Elbow and wrist of a lunar arm each need a housing that holds the reducer and ends the link's tube. Measure z from the motor's face, x along the tube.
- Reducer ring and a spigot, both 70 mm, fill z 0 to 10.5. Twelve M3 screws on a 62 mm circle reach z = 15.5. A 50.8 mm cup turns behind them to z = 31.8, then a 54 mm plate to z = 35.
- Steel bearing pair, 66 mm outside, z 35 to 59. A retainer's nose follows to the end face at z = 66. The retainer has eight M2.5 screws and four 3 mm pins on a 71 mm circle, and sits at 0° or turned 135°.
- Titanium tube, 50 x 1 mm, axis at z = 33, end at x = 72.
- Up to four 5.4 mm cables, with plugs 6.5 x 10 mm in section, leave the tube here.
- A launch restraint seats at z = 7 with M5 screws at x = 50 and 64.
- 82 N m peak, -173 °C, dust. Two a year.

Steel bearings must keep their seat at -173 °C, where aluminium would close on them by 0.13 mm. So the housing is titanium grade 2, milled from billet, with its seats ground.

The barrel is 76 mm across. A web bored to 55 mm carries the M3 threads and clears the cup. A 63 mm relief leaves a 1.5 mm shoulder under the bearing. There are eight pin holes, so one housing takes the retainer in both positions.

The collar reaches x = 102, with a 50.3 mm socket for a bonded and riveted tube. Its bore ends at x = 41, outside the barrel, so cables and dust stay apart from the gears. Cables leave by two 18 mm windows at x = 60, wide enough to pass a plug beside a cable already drawn.

A flat at z = 7 seats the restraint. It leaves 3 mm over the collar's 46 mm bore, and the threads sit in a separate nut plate inside.

The model, in FreeCAD:

```python
"""Joint housing. Elbow and wrist: the tube ends in the housing's collar. The flat on the collar carries the wrist's fin, and at the elbow is the seat of a launch restraint."""

import math
import FreeCAD as App
import Part
from FreeCAD import Vector

# Small, one of the two actuator sizes. z runs from the housing's motor face toward the output.
barrel = 76
length = 66
spline_d = 70  # strain wave cup set: circular spline
spline_w = 7.5
spline_pcd = 62
cup_d = 50.8
cup_depth = 21.3
screw = 3  # metric size at the circular spline
spline_screw_l = 18
web = 9  # of the housing, under the circular spline
bearing_od = 66  # thin section angular pair

LEAD_IN = 0.5
LIGHT_PRESS = -0.01
PITCH = {2: 0.4, 2.5: 0.45, 3: 0.5, 4: 0.7, 5: 0.8, 6: 1, 8: 1.25}
CLEAR = {2: 2.4, 2.5: 2.9, 3: 3.4, 4: 4.5, 5: 5.5, 6: 6.6}
SPIGOT = 3  # of the gearhead shell, in the circular spline's seat
SPLINE_SCREWS = 12
RETAINER_SCREWS = 8
RETAINER_DOWELS, RETAINER_DOWEL, RETAINER_DOWEL_L = 4, 3, 8  # they carry the stop's torque into the housing
PRELOAD_T = 3.2
RETAINER_T = 3
SHELL_SEAT = 2.5
TUBE_D = 50
BOND = 0.15
COLLAR_D, COLLAR_BORE, COLLAR_BLEND, SOCKET_L = 55, 46, 4, 30
LIP_H, LIP_L = 1, 1.2  # the bead at a collar's end
HOUSING_REACH = 102
RIVETS, RIVET_ROWS, RIVET_D = 12, (7, 19), 3.2
WINDOW_D = 18
WINDOW_AT = 60
FIN_SCREWS = ((50, 0), (64, 0))
FIN_SEAT = 7
FIN_FOOT = 6

spline_z = SPIGOT + spline_w
bearing_z = spline_z + cup_depth + PRELOAD_T
retainer_pcd = (barrel + bearing_od) / 2
middle = length / 2


def polar(r, angle):
    return r * math.cos(math.radians(angle)), r * math.sin(math.radians(angle))


def circle(pcd, count, start=0):
    return [polar(pcd / 2, start + 360 * k / count) for k in range(count)]


def turned(*steps):
    """A round piece about z from the (diameter, z) of its half section."""
    points = [Vector(d / 2, 0, z) for d, z in steps]
    face = Part.Face(Part.makePolygon(points + points[:1]))
    return face.revolve(Vector(0, 0, 0), Vector(0, 0, 1), 360)


def housing_room():
    """The bores of a joint housing: circular spline seat, room for the cup, bearing seat."""
    web_end, web_bore, relief = spline_z + web, cup_d + 4.2, bearing_od - 3
    return turned((0, 0), (spline_d + 2 * LEAD_IN, 0), (spline_d, LEAD_IN), (spline_d, spline_z), (web_bore, spline_z), (web_bore, web_end), (relief, web_end),
                  (relief, bearing_z), (bearing_od, bearing_z), (bearing_od, length - LEAD_IN), (bearing_od + 2 * LEAD_IN, length), (0, length))


def housing_cuts(*clocks):
    """clocks: the angles at which a retainer may sit, a whole number of its screws apart."""
    cuts = [housing_room()]
    up, down = Vector(0, 0, 1), Vector(0, 0, -1)
    thread = spline_screw_l - SHELL_SEAT - spline_z + 1
    for z, way, points, d, depth in ((spline_z, up, circle(spline_pcd, SPLINE_SCREWS), screw, thread),
                                     (length, down, circle(retainer_pcd, RETAINER_SCREWS, clocks[0] + 180 / RETAINER_SCREWS), 2.5, 6)):
        for x, y in points:
            cuts.append(Part.makeCylinder(d / 2, depth, Vector(x, y, z), way))
            cuts.append(Part.makeCylinder((d - PITCH[d]) / 2, depth + 2 * PITCH[d], Vector(x, y, z), way))
    depth = RETAINER_DOWEL_L - RETAINER_T + 0.5
    for clock in clocks:
        for x, y in circle(retainer_pcd, RETAINER_DOWELS, clock + 180 / RETAINER_DOWELS):
            cuts.append(Part.makeCylinder((RETAINER_DOWEL + LIGHT_PRESS) / 2, depth, Vector(x, y, length), down))
            cuts.append(Part.makeCylinder((RETAINER_DOWEL - 0.2) / 2, depth + 1, Vector(x, y, length), down))
    return cuts


def rivet_holes(reach):
    """Two staggered rows round a collar that ends at x = reach."""
    holes = []
    for k in range(RIVETS):
        out = Vector(0, *polar(1, 360 * (k + 0.5) / RIVETS))
        base = Vector(reach - RIVET_ROWS[k % 2], 0, middle) + out * (COLLAR_D / 2 - 4)
        holes.append(Part.makeCylinder((RIVET_D + 0.1) / 2, 5, base, out))
    return holes


def collar(reach):
    """The collar's outside, with the bead at its end."""
    r = COLLAR_D / 2
    cove = math.sqrt(COLLAR_BLEND ** 2 - (COLLAR_BLEND - LIP_H) ** 2)
    start = reach - LIP_L - cove
    half = math.asin(cove / COLLAR_BLEND) / 2
    points = [Vector(x, y, middle) for x, y in ((start, r), (0, r), (0, 0), (reach, 0), (reach, r + LIP_H), (reach - LIP_L, r + LIP_H))]
    on_arc = Vector(start + COLLAR_BLEND * math.sin(half), r + COLLAR_BLEND * (1 - math.cos(half)), middle)
    arc = Part.Arc(points[-1], on_arc, points[0]).toShape()
    face = Part.Face(Part.Wire(Part.makePolygon(points).Edges + [arc]))
    return face.revolve(Vector(0, 0, middle), Vector(1, 0, 0), 360)


def tee(reach, floor):
    """A barrel with a blended collar for the tube, which points along +x."""
    # the barrel's seam is turned away from the collar
    body = Part.makeCylinder(barrel / 2, length).rotated(Vector(0, 0, 0), Vector(0, 0, 1), 180)
    body = body.fuse(collar(reach)).removeSplitter()
    body = body.makeFillet(COLLAR_BLEND, [e for e in body.Edges if type(e.Curve) not in (Part.Line, Part.Circle)])
    socket = TUBE_D + 2 * BOND
    room = turned((0, floor), (COLLAR_BORE, floor), (COLLAR_BORE, reach - SOCKET_L), (socket, reach - SOCKET_L), (socket, reach - LEAD_IN), (socket + 2 * LEAD_IN, reach), (0, reach))
    room.Placement = App.Placement(Vector(0, 0, middle), App.Rotation(Vector(0, 1, 0), 90))
    return body.cut(room).cut(rivet_holes(reach))


FIN_L = FIN_SCREWS[1][0] - FIN_SCREWS[0][0] + 2 * FIN_FOOT
ELBOW_STRUT_ANGLE = 45

housing = tee(HOUSING_REACH, barrel / 2 + 3)
housing = housing.cut(housing_cuts(0, ELBOW_STRUT_ANGLE))

# one cylinder across the collar opens both windows
housing = housing.cut(Part.makeCylinder(WINDOW_D / 2, COLLAR_D + 2, Vector(WINDOW_AT, -COLLAR_D / 2 - 1, middle), Vector(0, 1, 0)))

fin_x = sum(x for x, _ in FIN_SCREWS) / 2
housing = housing.cut(Part.makeBox(FIN_L + 1, COLLAR_D, FIN_SEAT, Vector(fin_x - (FIN_L + 1) / 2, -COLLAR_D / 2, 0)))
housing = housing.cut([Part.makeCylinder(CLEAR[5] / 2, FIN_SEAT + 4, Vector(x, y, 0)) for x, y in FIN_SCREWS])

result = housing.removeSplitter()
Part.show(result)
```
